A cross rail inside a triangular table base; it guides the inner part of a slide. Datum: its front face, on the centreline, at the underside of the table top.
- Two side aprons, 115 mm high, close in behind the datum face at 45°. Their inner faces cross its plane 219.4 mm to each side.
- Each has a housing 6 mm deep and 28.3 mm wide at the mouth, open above; its front wall is square to the apron.
- Two 6 mm pegs come square through each apron, 14 mm from that wall and 22 mm above and below mid-height. Their holes run 11 mm into the rail.
- A beech sleeve, 42 × 85 mm with 4 mm corners, slides through, centred 59 mm down, with 1 mm of play both ways.
- A 12 mm peg, 9 mm proud of each side of the sleeve, stops against the front.
- Loads: 298 N up or down from the sleeve; 250 N from the top.
- Heated rooms, with damp seasons; 100 a year.

The sleeve must run freely in a damp season, so the window is 43 × 86 mm and the rail stays unpainted where it rubs.

I use 20 mm pine, 115 mm high like the aprons, so that the rail also props the top. That leaves 16 mm above the window and 13 mm below. Under 250 N from the top, 250 × 427 / 4 = 27 N·m pulls and pushes the two strips, 100 mm apart, with 270 N each: about 1 MPa.

The ends are mitred at 45° to lie flat on the housing floors. A plain mitre would end in a sharp tip that the square front wall has no room for, so each tip is clipped 6 mm, square to the mitre. The overall length is 447 mm, with 0.1 mm of ease at each end.

The mitres are sawn first, then the window is routed, the tips are clipped and the ends bored for two pegs each.

CAD program (OpenSCAD, mm):

```openscad
// Guide rail. Origin: front face, on the centreline, at mid-height, 57.5 mm below the brief's datum; y runs to the back, z up.

$fn = 96;

HEIGHT = 720;
BOARD = 20;
UNDER = HEIGHT - BOARD;
PEG_D = 6;
PEG_L = 25;
STOP_D = 12;
LEG = 46;
DRAW_LEG = 40;
LEG_Y = 405;
FRAME_X = DRAW_LEG + BOARD / 2;
CROWN_X = FRAME_X + LEG_Y;
APRON_H = 115;
REVEAL = 2;
APRON_Z = UNDER - APRON_H / 2;
APRON_OUT = (LEG - BOARD) / 2 - REVEAL;  // a diagonal apron's middle, from its legs' middles
FIT = 0.2;
PEG_Z = [-22, 22];
STAGE = 165;
RAIL_Z = 641;
SLEEVE_W = 42;
SLEEVE_H = 85;
SLEEVE_R = 4;
WINDOW_PLAY = 1;
WINDOW_W = SLEEVE_W + WINDOW_PLAY;
WINDOW_H = SLEEVE_H + WINDOW_PLAY;
STOP_X = FRAME_X + BOARD / 2 + STOP_D / 2 + STAGE;
GUIDE_X = STOP_X + STOP_D / 2;
HOUSING = 6;
GUIDE_PEG = 14;
GUIDE_HALF = CROWN_X + (APRON_OUT - BOARD / 2) * sqrt(2) - GUIDE_X;
HOUSING_AT = (GUIDE_X - FRAME_X - GUIDE_HALF) / sqrt(2);  // along the diagonal apron
LEFT = 1;
RIGHT = -1;
eps = 0.01;

module diagonal_place(hand) {
    translate([FRAME_X + LEG_Y / 2, hand * LEG_Y / 2, APRON_Z])
        rotate([0, 0, -45 * hand])
            translate([0, hand * APRON_OUT, 0])
                children();
}

// On a diagonal apron.
module guide_pegs(hand) {
    for (z = PEG_Z)
        translate([HOUSING_AT + GUIDE_PEG, hand * (BOARD - PEG_L) / 2, z])
            rotate([90, 0, 0])
                cylinder(h = PEG_L, d = PEG_D, center = true);
}

module pegs() {
    rotate([0, 0, 90])
        translate([-GUIDE_X, 0, -APRON_Z])
            for (hand = [LEFT, RIGHT])
                diagonal_place(hand) guide_pegs(hand);
}

// The opening along y in which the sleeve runs.
module window() {
    translate([0, 0, RAIL_Z - APRON_Z])
        rotate([90, 0, 0])
            linear_extrude(2 * (BOARD + eps), center = true)
                offset(r = SLEEVE_R) offset(delta = -SLEEVE_R)
                    square([WINDOW_W, WINDOW_H], center = true);
}

half = GUIDE_HALF - FIT / 2;
tip = HOUSING / sqrt(2);
end = [[half, 0], [half + tip, tip], [half + 2 * tip - BOARD, BOARD]];

module rail() {
    difference() {
        linear_extrude(APRON_H, center = true)
            polygon(concat(end, [for (i = [2:-1:0]) [-end[i][0], end[i][1]]]));
        window();
        pegs();
    }
}

rail();
```
